- Closes the open back of a robot's elbow housing, and comes off for service.
- Datum: the elbow axis, 40 mm in front of the housing's flat back face.
- The housing's outline at that face is 86 mm wide and 90 mm high with soft corners, its centre 4 mm above the axis. The cover carries this shape on.
- Four M3 threads, 8 mm deep: 17 mm either side of the middle, 35 mm below and 43 mm above the axis.
- At the middle of the lower edge the face has a pocket 9 mm across and 0.6 mm deep, free for the cover's use.
- Behind the face, cables bow outward as the forearm rolls, and need depth.
- The elbow swings in a fork 92 mm wide; stay within 80 mm of the axis.
- No load but knocks. Dry hall, white, 1,500 a year.

At 1,500 a year a visible, curved white shell is best moulded, and PC-ABS in its own colour needs no paint and stands knocks. The outside continues the housing's surface and closes 17.5 mm behind the face. With a 2.5 mm wall this leaves 15 mm inside for the cables. At 86 mm wide it clears the fork by 3 mm a side, and its farthest edge stays about 67 mm from the axis.

Four bosses stand on the face and seat the screw heads 6 mm above it, so an M3 × 12 screw has 6 mm of thread. The heads lie in 6.4 mm pockets with draft. The bosses carry the clamping force straight to the metal, and the shell isn't bent.

The gate goes under the lower rim, where the housing's pocket takes its scar. The rim then lies flat and no mark shows.

The part in CadQuery (millimetres):

```python
"""Elbow cover."""

import math
import cadquery as cq

DRAFT = 1.5
ROUND = 0.5523  # fullness of a section that is a circle; 1 is nearly square
HEAD_POCKET = 6.4
PRINT = 12
ELBOW_BACK = -40
ELBOW_NOSE = 135
ELBOW_ROWS = [
    (-58, -24, 32, -28, 28, 0.9),
    (-51, -35, 43, -38, 38, 0.95),
    (ELBOW_BACK, -41, 49, -43, 43, 1),
    (0, -44, 60, -44, 44, 1),
    (60, -42, 67, -44, 44, 1),
    (88, -41, 67, -44, 44, 0.95),
    (108, -35, 66, -45, 45, 0.72),
    (ELBOW_NOSE, -25, 65, -45, 45, ROUND),
    (ELBOW_NOSE + PRINT, -25, 65, -45, 45, ROUND),
]
SCREWS = [(z, y) for y in (-17, 17) for z in (-35, 43)]
LEDGE, WALL, HIGH = 6, 2.5, 17.5
FACE = cq.Plane(origin=(ELBOW_BACK, 0, 0), xDir=(0, 0, 1), normal=(-1, 0, 0))  # the milled face under the cover


def spun(points):
    """A solid of revolution about z through points (r, z)."""
    return cq.Workplane("XZ").polyline(points).close().revolve(360, (0, 0, 0), (0, 1, 0))


def section(s, u0, u1, v0, v1, full):
    """Four quarters of an outline, u along z and v along -y. Both halves lean away from the parting."""
    u, v, a, b = (u0 + u1) / 2, (v0 + v1) / 2, (u1 - u0) / 2, (v1 - v0) / 2
    du = math.tan(math.radians(DRAFT)) * min((full - ROUND) / 0.2, 1) * b * full
    poles = [(0, b), (a * full - du, b), (a - du, b * full), (a, 0)]
    quarters = []
    for i, j in ((1, -1), (1, 1), (-1, 1), (-1, -1)):
        quarters.append(cq.Edge.makeBezier([cq.Vector(s, -(v + j * q), u + i * p) for p, q in poles]))
    return cq.Wire.assembleEdges(quarters)


def even(rows):
    """Rows at even steps, on curves that pass through the given ones and never overshoot them."""
    steps = [math.hypot(b[0] - a[0], max(abs(v - u) for u, v in zip(a[1:5], b[1:5]))) for a, b in zip(rows, rows[1:])]
    rates = [[(v - u) / h for u, v in zip(a, b)] for a, b, h in zip(rows, rows[1:], steps)]
    slopes = [rates[0], *([2 * p * q / (p + q) if p * q > 0 else 0 for p, q in zip(a, b)] for a, b in zip(rates, rates[1:])), rates[-1]]
    out, count = [], max(round(sum(steps) / 11), 14)
    for i in range(count + 1):
        s, k = i * sum(steps) / count, 0
        while k < len(steps) - 1 and s > steps[k]:
            s, k = s - steps[k], k + 1
        t, h = s / steps[k], steps[k]
        out.append([(1 + 2 * t) * (1 - t) ** 2 * a + t * (1 - t) ** 2 * h * p + t * t * (3 - 2 * t) * b + t * t * (t - 1) * h * q for a, b, p, q in zip(rows[k], rows[k + 1], slopes[k], slopes[k + 1])])
    return out


def body(rows, wall=0):
    """A smooth solid through rows, or with wall the room inside it."""
    rows = even(rows)
    pairs = [(rows[max(k - 1, 0)], rows[min(k + 1, len(rows) - 1)]) for k in range(len(rows))]
    rows = [(r[0], *(r[i] + wall * math.hypot(1, (b[i] - a[i]) / (b[0] - a[0])) * (1 if i % 2 else -1) for i in range(1, 5)), r[5]) for r, (a, b) in zip(rows, pairs)]
    return cq.Workplane(obj=cq.Solid.makeLoft([section(*row) for row in rows]))


def slab(z0, z1):
    """A block over the milled face, between two heights."""
    return cq.Workplane(FACE).workplane(offset=z0).center(4, 0).rect(104, 100).extrude(z1 - z0)


def at_screws(tool):
    return cq.Workplane(FACE).pushPoints(SCREWS).eachpoint(lambda loc: tool.val().moved(loc), True)


boss = spun([(0, 0), (3.7, 0), (4, LEDGE - 3), (4.9, LEDGE - 1.6), (5.8, 40), (0, 40)])

# screw hole and the pocket of its head, both with draft
hole = spun([
    (0, 0),
    (3.7 / 2, 0),
    (3.7 / 2 - LEDGE * math.tan(math.radians(0.7)), LEDGE),
    (HEAD_POCKET / 2, LEDGE),
    (HEAD_POCKET / 2 + (40 - LEDGE) * math.tan(math.radians(DRAFT)), 40),
    (0, 40),
])

outside = body(ELBOW_ROWS).intersect(slab(0, HIGH))
room = body(ELBOW_ROWS, WALL).intersect(slab(-1, HIGH - WALL)).cut(at_screws(boss))

result = outside.cut(room).cut(at_screws(hole))
```
